A robot's turret carries a spool of welding wire on its flank. Something must hold the spool there and guide its wire into a conduit.

Coordinates are (forward, up) in mm on the turret's flat side face, from the turning axis and the base's underside.

- Turret: two M10 threads at (−180, 220) and (−130, 220). The face ends at a height of 250 mm.
- Spool holder: axis at (−165, 395), two M8 screws 38 mm apart, one above the other.
- Spool: 270 mm across, 100 mm wide, starting 10 mm outside the holder's seat. The coil shrinks from 246 to 140 mm.
- Wire leaves at the rear, up and back at 60° to the level. An M20 conduit connector must meet it near (−348, 530), in the coil's middle plane.
- Mass with holder 16 kg; sideways acceleration 5 m/s².
- 400 a year; welding shop.

The load bends the part outward at its foot. Weight gives 160 N × 65 mm = 10 N m, and acceleration 80 N × 175 mm = 14 N m. Between the two M10 holes and the edges 67 mm of width remains. In 9.5 mm plate that makes about 24 MPa; 3 mm sheet would reach its yield point.

So the bracket is one piece of S235 plate, laser-cut and powder-coated. It stands flat behind the spool, with clearance holes for the M10 and M8 screws.

An arm runs up and back past the spool's rim. Its tip is bent over by 90°, square to the wire, with a 15 mm inside radius that suits this thickness. The connector's 20.5 mm hole lies 60 mm off the plate's face, the middle plane of the coil. The wire's line passes 91 mm from the spool's axis, between the full coil's 123 mm and the empty one's 70 mm, so it enters nearly straight throughout.

The part in build123d (millimetres):

```python
"""Spool bracket. x is forward and y up, as in the brief; z = 0 is the face that carries the spool holder, and z points toward the turret."""

import math
from build123d import *

def polar(circle, count, start=0, centre=(0, 0)):
    return [toward(circle / 2, start + k * 360 / count, centre) for k in range(count)]


def toward(length, angle, origin=(0, 0)):
    return origin[0] + length * math.cos(math.radians(angle)), origin[1] + length * math.sin(math.radians(angle))


def swung(corners, angle, origin=(0, 0)):
    return [(*toward(c[1], angle + 90, toward(c[0], angle, origin)), *c[2:]) for c in corners]


STOCK = 3  # on cast faces that are machined
GASKET_GAP = 0.8
CLEAR = {3: 3.4, 4: 4.5, 5: 5.5, 6: 6.6, 8: 9, 10: 11, 12: 13.5, 16: 18}
SPOOL_AT = (-165, 395)
SPOOL_W = 100
SPOOL_BRACKET_T, SPOOL_GAP = 9.53, 10
TAB_AT, TAB_ANGLE, TAB_W, TAB_R = (-315, 532), 30, 36, 15  # the bracket's tip is bent over the spool, square to the wire that pays off its rear
TAB_EYE, TAB_HOLE = (-30, SPOOL_GAP + SPOOL_W / 2), 20.5  # along the bend, and off the bracket's face: in the middle plane of the coil
TAB = [(-TAB_W / 2, TAB_R), (TAB_W / 2, TAB_R), (TAB_W / 2, 28, 20), (TAB_EYE[0] + 14, TAB_EYE[1] + 19, 15), (TAB_EYE[0] - 20, TAB_EYE[1] + 19, 15), (TAB_EYE[0] - 20, 44, 15), (-TAB_W / 2, 24, 10)]
SPOOL_BRACKET = [(-198, 196, 6), (-111, 196, 6), (-111, 400, 60), (-129, 454, 40), (-184, 498, 80),
                 *swung([(TAB_W / 2, -8, 15), (TAB_W / 2, 0), (-TAB_W / 2, 0), (-TAB_W / 2, -8, 15)], TAB_ANGLE, TAB_AT), (-205, 465, 25), (-205, 300, 80)]
SPOOL_FOOT_SCREWS, SPOOL_HUB_SCREWS = [(-180, 220), (-130, 220)], polar(38, 2, 90, SPOOL_AT)
SIDE_PAD = -99
SIDE_SLOPE = 22
SIDE_RIM = SIDE_PAD - GASKET_GAP
SIDE_COVER = [(82, 172, 34), (124, 110, 34), (256, 118, 44), (260, 286, 54), (106, 286, 58)]


def cover_facet(edge, along, depth):
    """A sloping plane on another part of the robot, a cover; it doesn't shape this bracket."""
    (u0, v0, _), (u1, v1, _) = SIDE_COVER[edge - 1], SIDE_COVER[edge]
    run = Vector(u1 - u0, 0, v1 - v0)
    out, slope = Vector(run.Z, 0, -run.X).normalized(), math.radians(SIDE_SLOPE)
    origin = Vector(u0, SIDE_RIM - depth, v0) + run * along - out * (depth + STOCK) * math.tan(slope)
    return Plane(origin, run.normalized(), out * math.cos(slope) - Vector(0, math.sin(slope), 0))


SIDES = {"+X": (Plane((0, 0, 0), (0, 1, 0), (1, 0, 0)), 1, 1), "-X": (Plane((0, 0, 0), (0, 1, 0), (-1, 0, 0)), -1, -1),
         "+Y": (Plane((0, 0, 0), (1, 0, 0), (0, 1, 0)), -1, 1), "-Y": (Plane((0, 0, 0), (1, 0, 0), (0, -1, 0)), 1, -1),
         "+Z": (Plane((0, 0, 0), (1, 0, 0), (0, 0, 1)), 1, 1), "-Z": (Plane((0, 0, 0), (1, 0, 0), (0, 0, -1)), -1, -1),
         "conduit": (cover_facet(1, 0.48, 23), 1, 1), "gland": (cover_facet(0, 0.62, 22), 1, 1)}  # plane, sense of v, sense of the level


def at(side, level, spot=(0, 0)):
    """A place on a side, with z pointing out of it."""
    plane, across, outward = SIDES[side]
    return plane.location * Pos(spot[0], across * spot[1], outward * level)


def outline(corners):
    with BuildSketch() as sketch:
        area = sum(a[0] * b[1] - b[0] * a[1] for a, b in zip(corners, corners[1:] + corners[:1]))
        Polygon(*[c[:2] for c in corners[::1 if area > 0 else -1]], align=None)
        for c in corners:
            if len(c) > 2 and c[2]:
                fillet(sketch.vertices().sort_by_distance((c[0], c[1], 0))[0], c[2])
    return sketch.sketch


def holes(spots, d, low, high):
    """Plain upright holes in the part that is being built."""
    with Locations(*[(u, v, (low + high) / 2) for u, v in spots]):
        Cylinder(d / 2, high - low, mode=Mode.SUBTRACT)


def flat_piece(corners, thickness, *patterns):
    """A plate with patterns of (spots, diameter)."""
    with BuildPart() as plate:
        extrude(outline(corners), amount=thickness)
        for spots, d in patterns:
            holes(spots, d, 0, thickness)
    return plate.part


t, tip = SPOOL_BRACKET_T, Pos(*TAB_AT) * Rot(0, 0, TAB_ANGLE)
with BuildPart() as tab:
    with BuildSketch(Plane.XZ):
        Rectangle(TAB_W, t, align=(Align.CENTER, Align.MIN))
    revolve(axis=Axis((0, 0, -TAB_R), (-1, 0, 0)), revolution_arc=90)
    add(at("+Y", TAB_R) * flat_piece(TAB, t, ([TAB_EYE], TAB_HOLE)))
with BuildPart() as bracket:
    add(flat_piece(SPOOL_BRACKET, t, (SPOOL_FOOT_SCREWS, CLEAR[10]), (SPOOL_HUB_SCREWS, CLEAR[8])))
    add(tip * tab.part)

result = bracket.part
```
